- Gives a robot's gripper finger its hold on iron castings. One pad sits on each of two opposed fingers.
- Seat: a flat-bottomed pocket in the aluminium finger, 42.6 x 56.6 mm, corner radius 6.3 mm, 2 mm deep.
- With the jaws fully closed, the finger faces are 6 mm apart, and the pads must not touch.
- Clamping force: about 1,150 N on each pad.
- The two pads together must hold a casting of up to 40 kg while it is swung about, so friction should be about 0.6.
- Castings are dry and cooled, with rough skin; the air carries oil mist and dust.
- A worn pad is replaced on site.
- 800 a year, plus spares.

Friction of 0.6 on rough iron calls for rubber, and the oil mist calls for NBR. The pad is flat, so a steel-rule die cuts it from strip. That tool costs little, and spares come from the same die.

The outline is 42 x 56 mm with 6 mm corners, which leaves 0.3 mm all round in the pocket for adhesive. The pocket's walls take the shear, so the bond mainly keeps the pad from falling out.

At 4 mm thick, half the pad is held in the pocket and 2 mm stands proud to settle into the casting's skin. With the jaws closed, 6 − 2 × 2 = 2 mm remains between the pads.

The pressure is 1,150 N / 2,320 mm² = 0.50 N/mm², which NBR bears without being squeezed out. Two pads hold 2 × 0.6 × 1,150 = 1,380 N, three and a half times the weight of 40 kg. The friction on dusty castings must still be tested.

The model, in CadQuery:

```python
"""Finger pad."""

import cadquery as cq

GRIP_PAD = (42, 56)
GRIP_PAD_T = 4

result = (
    cq.Workplane("XY")
    .rect(*GRIP_PAD)
    .extrude(GRIP_PAD_T)
    .edges("|Z")
    .fillet(6)
)
```
